A safety latch keeps the sling from slipping out of a hoist's hook. The origin is its pivot, an M4 screw through a lug on the hook that is 4 mm thick and 5 mm in radius. With the latch shut, y points toward the hook's tip. The bowl, 37 mm across, is on the +x side, with its seat at about (12, 61).

The tip's inner edge, a rounded ridge, runs from (-7.6, 36.4) to (-5.8, 43.4). The latch must rest there and not be pushed sideways off it. It opens 47 degrees into the bowl.

A torsion spring sits on the screw, one coil on each side of the lug, 11.4 mm wide in all and 4.2 mm in radius; its legs press on the latch toward the tip. The latch carries no load, only knocks and a thumb. Weather and mud are normal. There are two hooks per hoist, 40,000 latches a year.

Light duty, a pivot on both sides of a lug and a spring to shelter: a bent channel answers all three. It is 1.21 mm DC01 strip, 14 mm wide outside, so 11.6 mm inside for lug and coils.

The back lies 7 mm behind the pivot, which clears the coils, and the latch reaches 44 mm from the pivot to cover the ridge, 48.5 mm overall. A slot 8 mm wide and 7 mm deep in its end straddles the ridge, so a sideways push meets the hook itself.

The cheeks are deep around the 4.2 mm screw holes and then taper toward the tip, which leaves more of the bowl free. A bar thicker than about 18 mm, seated in a 37 mm bowl, would still keep a latch of this length from shutting.

At this number a progressive die pierces, trims and bends it. The inside bend radius equals the thickness, so the strip doesn't crack. Zinc plating follows.

The model, in FreeCAD:

```python
"""Latch. It turns about z and points along +y."""

import FreeCAD as App
import Part
from FreeCAD import Vector

STRIP = 1.21  # thickness
PLAY = 0.2  # of a pin in a punched hole, or between faces

LATCH_SCREW_D = 4
LATCH_W = 14
LATCH_BACK = 7
LATCH_L = 44
FORK_W = 8
FORK_DEPTH = 7
LATCH_SIDE = [(-LATCH_BACK, -4.5, 0), (4.5, -4.5, 4.4), (4.5, 5, 4), (0.5, 12, 4), (-2, LATCH_L, 1), (-LATCH_BACK, LATCH_L, 0)]


def back_edges(shape):
    """The long edges along y at the back."""
    return [e for e in shape.Edges if e.BoundBox.XMax < -LATCH_BACK + 0.01 and e.BoundBox.YLength > 1]


# side outline with its rounded corners
points = [Vector(x, y, -LATCH_W / 2) for x, y, radius in LATCH_SIDE]
latch = Part.Face(Part.makePolygon(points + points[:1])).extrude(Vector(0, 0, LATCH_W))
for x, y, radius in LATCH_SIDE:
    if radius:
        corner = min(latch.Edges, key=lambda e: e.CenterOfMass.distanceToPoint(Vector(x, y, 0)))
        latch = latch.makeFillet(radius, [corner])

# strip bent to a U, open towards +x
inside = Part.makeBox(
    2 * LATCH_BACK,
    3 * LATCH_L,
    LATCH_W - 2 * STRIP,
    Vector(-LATCH_BACK, -1.5 * LATCH_L, -LATCH_W / 2 + STRIP),
)
inside = inside.makeFillet(STRIP, back_edges(inside)).translated(Vector(STRIP, 0, 0))
latch = latch.makeFillet(2 * STRIP, back_edges(latch)).cut(inside)

# fork in the back, at the tip
fork_y = LATCH_L - FORK_DEPTH + FORK_W / 2
fork = Part.makeCylinder(FORK_W / 2, LATCH_W, Vector(-LATCH_W, fork_y, 0), Vector(1, 0, 0))
fork = fork.fuse(Part.makeBox(LATCH_W, FORK_DEPTH, FORK_W, Vector(-LATCH_W, fork_y, -FORK_W / 2)))

# screw hole through both sides
screw_hole = Part.makeCylinder((LATCH_SCREW_D + PLAY) / 2, 2 * LATCH_W, Vector(0, 0, -LATCH_W))

result = latch.cut(fork).cut(screw_hole).removeSplitter()
Part.show(result)
```
